For the tail of a helicopter: a bracket that carries a forked bellcrank. Take the tail shaft's height as zero, and measure sideways from the boom's centre plane.

The bracket stands on a flat, 12 mm wide and from height −8 to +16.6 mm, at 25 mm, which has M3 threads at heights +5 and −3. The bellcrank turns about an upright axis at 40 mm. Its two 4 mm arms lie outside the bracket, against faces at heights ±21.4 mm, each on a shoulder screw with 4 mm of M3 thread. A post, 9 mm wide, that joins the arms swings with them, ±10°, and begins 7 mm behind the pivot axis.

If the servo stalls, the pivot sees 188 N lengthwise and 165 N sideways, and the lower arm may take all of it. Outdoor air, steady vibration. 120 of them a year.

Two pivots must share one axis, so I make the bracket in one piece, a C milled from 6061 bar, and drill both pivots in it.

It is 42.8 mm high and 10 mm wide. The width is limited by the swinging post: at 10° its corner comes to 6.1 mm from the axis, and the bracket ends at 5 mm. It also fits the 12 mm flat.

The back is 4 mm thick, with two 3.4 mm holes for the M3 screws. The lugs are 7 mm high at the pivots, and a sloping outer face thins them toward the back. The back is bent most at the lower screw: 165 N × 20.5 mm over 17.6 mm³ gives 190 MPa, and the lengthwise load adds about 60. That is just under the yield of 276 MPa, and comes only when the servo stalls. Each lug is tapped M3 through its full height, more than the screw's 4 mm, and the inside corners have 3.5 mm radii for the cutter.

The model, in build123d:

```python
"""Bellcrank bracket."""

from functools import cache
from build123d import *

X = Vector(1, 0, 0)
Y = Vector(0, 1, 0)
SIDES = (-1, 1)  # upper lug, lower lug
CLEAR = {3: 3.4, 4: 4.5, 5: 5.5, 6: 6.6}  # clearance holes
BALL_HALF = 4.5
ROD_Z = -17
CASE_FLAT = 25
SLIDER_X = -40
CRANK_TOP = ROD_Z - BALL_HALF


def facing(at, way, x=None):
    """A place whose z axis points along way."""
    return Location(Plane(Vector(at), x_dir=x, z_dir=Vector(way)))


def outline(points, plane=Plane.XY):
    """A face through corners (u, v) or (u, v, radius)."""
    face = Face(Wire.make_polygon([p[:2] for p in points]))
    for u, v, r in (p for p in points if len(p) == 3):
        face = face.fillet_2d(r, [face.vertices().sort_by_distance((u, v, 0))[0]])
    return plane * face


def rod(at, way, d, length, mode=Mode.ADD):
    with Locations(facing(at, way)):
        Cylinder(d / 2, length, align=(Align.CENTER, Align.CENTER, Align.MIN), mode=mode)


def hole(at, way, d, depth):
    rod(at, way, d, depth, Mode.SUBTRACT)


CRANK_SCREWS = (-5, 3)
CRANK_BRACKET_W = 10
CRANK_R = 4.5
CRANK_FOOT, CRANK_LUG = CRANK_TOP + 0.1, 7


@cache
def make_bellcrank_bracket():  # x sideways from the boom's centre plane, negative on the bracket's side; y up from the tail shaft's height
    wall, tip = -CASE_FLAT - 4, SLIDER_X - CRANK_R
    half = [(-CASE_FLAT, CRANK_FOOT + 6), (SLIDER_X + CRANK_R, CRANK_FOOT), (tip, CRANK_FOOT), (tip, CRANK_FOOT + CRANK_LUG, 1.5), (wall, CRANK_FOOT + CRANK_LUG, 3.5)]
    with BuildPart() as bracket:
        extrude(outline([*half, *((x, -y, *r) for x, y, *r in half[::-1])]), CRANK_BRACKET_W / 2, both=True)
        for side in SIDES:
            hole((SLIDER_X, side * CRANK_FOOT, 0), side * Y, 3, CRANK_LUG)
        for y in CRANK_SCREWS:
            hole((wall, -y, 0), X, CLEAR[3], 4)
    return bracket.part


result = make_bellcrank_bracket()
```
